A spring wire on the front of a point motor rocks about a movable support. Users slide this support by hand to set the stroke, and it must then stay put. Distances stand out from the bed it slides on.

- Track: bed between two grooves, 20 mm apart at their floors. Lips 17.2 mm apart cover the grooves, from 1.95 to 3.1 mm out; outside, the track is 23.1 mm wide. The bed's middle is lowest; it rises by 1° toward each side.
- Notches across the bed: 1 mm pitch, 0.25 mm deep, 45° flanks, 9 mm long, sixteen positions.
- Wire: 0.9 mm diameter, centre line 5.35 mm out, rocking up to 17.5° either way in the plane of the bed.
- Side load from the wire: up to 10 N, or 14 N if the blades stick.
- Sliding force: a few newtons, by finger.
- It enters from one open end of the track, 1 mm past the middle of the last notch. Once the motor is mounted, this end lies against the layout's baseboard. Indoor use; 40,000 a year.

The wire wants a narrow support that still lets it lean. The middle hole is 1 mm at its waist and flares to 2.1 mm through a bar 2 mm thick, just enough for 17.5°. Two more holes stand on either side, 4.1 mm apart. The bar is 27.4 mm long, so fingers can grip it beyond the lips.

Behind it a shoe 19.8 mm wide runs in the grooves. I make it 11.3 mm long, on both sides of the bar, so that a push off the middle does not cock it.

For the clicks, a slit frees a leaf 1.3 mm thick in the shoe itself, with a 45° tooth at its end. It is moulded 0.25 mm too far toward the bed, so it always presses the shoe against the lips and takes out the rattle. Between notches it bends 0.5 mm, about 20 MPa, which ABS stands. One moulding thus does the work of guide, spring and catch.

The baseboard sets how far shoe and leaf run past the bar. The track ends only 1 mm past the middle of the last notch. With 5 mm past the bar the shoe would end 1.5 mm past the tooth's middle, and at the last notch it would stand 0.5 mm into the wood. So shoe and leaf end 4.3 mm past the bar, 0.8 mm past the tooth's middle and 0.2 mm short of the wood. The tooth's whole upper flank would reach 1.2 mm past its middle, so it is cut off flush with the shoe's end; the 0.7 mm of it that is left is ample for a notch 0.25 mm deep. The leaf is thus 3.3 mm wide, and about 3.3 N slide the support to the next notch.

The model, in build123d:

```python
"""Fulcrum. The bar lies on z = 0 with its length along Y; the shoe runs along Z, with its spring leaf above the bar. X points out from the bed, whose middle lies at x = 20.05; +Z points to the end of the track by which it enters."""

import math
from build123d import *

CASE_DEPTH = 40
FRONT = CASE_DEPTH / 2
DRAFT = 1
BLEND_R = 0.5  # on the lower front edge of the shoe's thin part
CORE_DRAFT = 0.6
RAIL_GROOVE = 10
RAIL_LIP = 8.6
RAIL_BED = FRONT + 0.05  # the middle of the bed
RAIL_UNDER = 22
RAIL_FACE = 23.15
LEAD_IN = 0.3
RUN_PLAY = 0.2
PIN_TOP = 25.85
WIRE_D = 0.9
WIRE_X = PIN_TOP - WIRE_D / 2  # the wire's centre line
BAR_T = 2
BAR_R = 0.4
BAR_L, BAR_W = 27.4, 6.3
BAR_X = RAIL_FACE + RUN_PLAY + BAR_W / 2
HOLE_PITCH, HOLE_RISE = 4.1, 1.4
HOLE_MOUTH = 1.5
HOLE_WAIST, WAIST_DEPTH = 1, 0.2
HOLE_FLARE = 2.1  # of the middle hole, on the leaf's side of the bar
FAN_WAIST, FAN_REACH, FAN_AIM = 0.15, 0.75, 13  # a side hole fans out toward the leaf's side of the bar: so much for each pitch from the middle, and at this angle
MARK_DEPTH = 0.1
MARKS = [(26, 10.8, 2.6), (23.2, 5.5, 2.2)]  # pairs of ejector marks: x, distance from the middle, diameter
SHOE = (20.4, RAIL_UNDER)
SHOE_L, SHOE_T = 5, 1.2  # below the bar; between the lips it is thinner
SHOE_TOP = BAR_T + 4.3  # it runs on past the bar, so that a push off the middle doesn't cock it, but at the last notch it stays clear of the baseboard
SHOE_EDGE = RAIL_GROOVE - RUN_PLAY / 2
LEAF_ROOT, LEAF_TIP, LEAF_SLIT, LEAF_T = -7, 4, 1, 1.3  # past the bar a slit frees a leaf, which holds the shoe against the lips
LEAF_BACK = SHOE[1] - LEAF_T
TOOTH_Z, TOOTH_L, TOOTH_LAND = 5.5, 2, 0.2  # the leaf's tooth clicks into notches in the bed
CLICK_DEPTH = 0.25
LEAF_GRIP = 0.25  # the leaf is bent back by so much in a notch; 3.3 N slide the fulcrum to the next one
UP = (Align.CENTER, Align.CENTER, Align.MIN)
DOWN = (Align.CENTER, Align.CENTER, Align.MAX)


def tan(angle):
    return math.tan(math.radians(angle))


def area(x0, x1, y0, y1, radius=0, mode=Mode.ADD):
    """A rectangle between its edges, in the open sketch."""
    with Locations(((x0 + x1) / 2, (y0 + y1) / 2)):
        if radius:
            RectangleRounded(abs(x1 - x0), abs(y1 - y0), radius, mode=mode)
        else:
            Rectangle(abs(x1 - x0), abs(y1 - y0), mode=mode)


def outline(points, mode=Mode.ADD):
    """A polygon through its corners, in the open sketch."""
    turn = sum(a[0] * b[1] - a[1] * b[0] for a, b in zip(points, [*points[1:], points[0]]))
    Polygon(*(points if turn > 0 else points[::-1]), align=None, mode=mode)


def rod(diameter, z0, z1, mode=Mode.ADD):
    """A cylinder along Z between two heights, in the open part."""
    with Locations((0, 0, (z0 + z1) / 2)):
        Cylinder(diameter / 2, abs(z1 - z0), mode=mode)


def vee(depth):
    """The section of the fulcrum's tooth and of its notches: flanks at 45 degrees, from a land on the origin toward +X."""
    return [(0, -TOOTH_LAND / 2), (depth, -TOOTH_LAND / 2 - depth), (depth, TOOTH_LAND / 2 + depth), (0, TOOTH_LAND / 2)]


def fulcrum_hole(k):
    """The hole k pitches from the middle, in the open part. Its waist lies just above z = 0; from there it flares upward so that the wire rocks freely at any setting."""
    centre = (WIRE_X + abs(k) * HOLE_RISE, k * HOLE_PITCH)
    place = Pos(*centre) * Rot(0, 0, math.copysign(90 - FAN_AIM, k))
    waist = HOLE_WAIST + abs(k) * FAN_WAIST
    with Locations(place * Pos(0, 0, WAIST_DEPTH)):
        Cone(HOLE_MOUTH / 2, waist / 2, WAIST_DEPTH, align=DOWN, mode=Mode.SUBTRACT)
        if not k:
            Cone(waist / 2, HOLE_FLARE / 2, BAR_T - WAIST_DEPTH, align=UP, mode=Mode.SUBTRACT)
            return
    with BuildSketch(place * Pos(0, 0, WAIST_DEPTH)) as narrow:
        Circle(waist / 2)
    with BuildSketch(place * Pos(abs(k) * FAN_REACH / 2, 0, BAR_T)) as wide:
        Ellipse((HOLE_MOUTH + abs(k) * FAN_REACH) / 2 + FAN_WAIST, HOLE_MOUTH / 2)
    loft([narrow.sketch, wide.sketch], mode=Mode.SUBTRACT)


tooth_y = LEAF_TIP - TOOTH_L / 2
crest = RAIL_BED + tooth_y * tan(DRAFT) - CLICK_DEPTH - LEAF_GRIP
with BuildPart() as apron:
    with BuildSketch(Plane.XY.offset(BAR_R)):
        area(SHOE[0], SHOE[0] + SHOE_T, -RAIL_LIP, RAIL_LIP)
    extrude(amount=-SHOE_L - BAR_R, taper=CORE_DRAFT)
    fillet(apron.edges().group_by(Axis.Z)[0].sort_by(Axis.X)[-1], BLEND_R)
with BuildPart() as shoe:
    with BuildSketch(Plane.XY.offset(BAR_R)) as section:
        area(*SHOE, -SHOE_EDGE, SHOE_EDGE)
    extrude(amount=SHOE_TOP - BAR_R, taper=CORE_DRAFT)
    extrude(section.sketch, amount=-SHOE_L - BAR_R, taper=CORE_DRAFT)
    chamfer(shoe.edges().group_by(Axis.Z)[0].filter_by(Axis.X), LEAD_IN)
    with BuildSketch():
        area(SHOE[0] - 1, SHOE[1] + 1, RUN_PLAY - RAIL_LIP, RAIL_LIP - RUN_PLAY)
    extrude(amount=-SHOE_L, taper=-CORE_DRAFT, mode=Mode.SUBTRACT)
    add(apron.part)
    with BuildSketch(Plane.YZ):
        area(LEAF_ROOT, LEAF_TIP, BAR_T, BAR_T + LEAF_SLIT)
        area(LEAF_TIP, LEAF_TIP + LEAF_SLIT, BAR_T, SHOE_TOP)
    extrude(amount=SHOE[1], mode=Mode.SUBTRACT)
    with BuildSketch(Plane.YZ):
        area(LEAF_ROOT, LEAF_TIP, BAR_T, SHOE_TOP)
    extrude(amount=LEAF_BACK, mode=Mode.SUBTRACT)
    with BuildSketch(Plane.XZ.offset(-LEAF_TIP)):
        with Locations((crest, TOOTH_Z)):
            outline(vee(LEAF_BACK - crest))
        area(crest, SHOE[1], SHOE_TOP, SHOE_TOP + 1, mode=Mode.SUBTRACT)  # the upper flank ends flush with the shoe
    extrude(amount=TOOTH_L)
with BuildPart() as fulcrum:
    with BuildSketch():
        with Locations((BAR_X, 0)):
            SlotOverall(BAR_L, BAR_W, rotation=90)
    extrude(amount=BAR_T)
    fillet(fulcrum.edges().group_by(Axis.Z)[0], BAR_R)
    with BuildSketch():
        area(SHOE[1] - RUN_PLAY, BAR_X, RUN_PLAY - RAIL_LIP, RAIL_LIP - RUN_PLAY)
    extrude(amount=BAR_T)
    add(shoe.part)
    for k in range(-2, 3):
        fulcrum_hole(k)
    for x, y, diameter in MARKS:
        with Locations((x, -y), (x, y)):
            rod(diameter, 0, MARK_DEPTH, Mode.SUBTRACT)

result = fulcrum.part
```
